Two lamps light the seabed ahead of an underwater vehicle, one on each side of its bow. Each needs a bracket that holds it outboard of its mounting point. Heights count from the floor's top; the lamp's flat pad is the upright reference plane.

- Lamp: 80 across, 1.05 kg, its axis level, 50 high and 45 outboard of the pad's plane.
- The pad has three M5 threads. Two lie one above the other, at 36 and 64; the third is at 50, and 11 nearer the lamp's front.
- Both lamps face ahead, so the third thread falls on opposite hands to port and starboard. One part for both sides is wanted.
- The floor is a 25 mm plastic plate that may be drilled inboard of the pad.
- Shock: three times the lamp's weight.
- Seawater; 40 a year.

An angle with one bend does this job. I laser-cut it from 4 mm stainless 316, 38 wide, and fold it once at a 4 mm inside radius.

The upright is 73 high and has four holes of 5.5: at 36 and 64 on the centreline, and at 50 on both sides, 11 out. The lamp uses three of them. Turned end for end, the same bracket fits the other bow and uses the fourth, so no handed parts are needed.

The foot runs 58 inboard and has two 6.6 holes, 21 and 45 from the pad's plane. M6 screws there go right through the soft floor instead of relying on threads in plastic.

At three times its weight the lamp pulls with 31 N, 66 from the nearer foot screw. That is 2 N m on the 31 × 4 left beside the screw's hole, or about 24 MPa. The foot's corners are rounded to 12 and the upper ones to 6, as leads and hands pass close by.

CAD program (CadQuery, mm):

```python
"""Lamp bracket."""

import cadquery as cq

CLEAR = {3: 3.4, 4: 4.5, 5: 5.5, 6: 6.6, 8: 9.0, 12: 13.5}
PLATE = 25
FLOOR_Z = 5
FLOOR_TOP = FLOOR_Z + PLATE
LAMP_SCREWS = [(-14, 36), (14, 36), (0, 25)]
FLOOR_LAMP = (297, -522, 80)
LAMP_BRACKET_WIDTH, LAMP_BRACKET_HEIGHT, LAMP_BRACKET_FOOT, LAMP_BRACKET_SHEET = 38, 73, 58, 4
LAMP_BRACKET_R, LAMP_BRACKET_CORNERS, LAMP_BRACKET_SCREWS = 4, (12, 6), (-21, -45)

SIDES = (1, -1)
LAMP_BRACKET_HOLES = [(y, FLOOR_LAMP[2] - FLOOR_TOP + z) for y, z in ((0, LAMP_SCREWS[0][0]), (0, LAMP_SCREWS[1][0]), *((s * (LAMP_SCREWS[0][1] - LAMP_SCREWS[2][1]), 0) for s in SIDES))]

sheet, half = LAMP_BRACKET_SHEET, LAMP_BRACKET_WIDTH / 2
angle = [(-LAMP_BRACKET_FOOT, 0), (0, 0), (0, LAMP_BRACKET_HEIGHT), (-sheet, LAMP_BRACKET_HEIGHT), (-sheet, sheet), (-LAMP_BRACKET_FOOT, sheet)]
bracket = (
    cq.Workplane("XZ")
    .polyline(angle)
    .close()
    .extrude(half, both=True)
    .edges(cq.selectors.NearestToPointSelector((0, 0, 0)))
    .fillet(sheet + LAMP_BRACKET_R)
    .edges(cq.selectors.NearestToPointSelector((-sheet, 0, sheet)))
    .fillet(LAMP_BRACKET_R)
    .edges("|Z and <X")
    .fillet(LAMP_BRACKET_CORNERS[0])
    .edges("|X and >Z")
    .fillet(LAMP_BRACKET_CORNERS[1])
)

foot_holes = (
    cq.Workplane("XY")
    .pushPoints([(x, 0) for x in LAMP_BRACKET_SCREWS])
    .circle(CLEAR[6] / 2)
    .extrude(sheet)
)
lamp_holes = (
    cq.Workplane("YZ")
    .pushPoints(LAMP_BRACKET_HOLES)
    .circle(CLEAR[5] / 2)
    .extrude(-sheet)
)

result = bracket.cut(foot_holes).cut(lamp_holes)
```
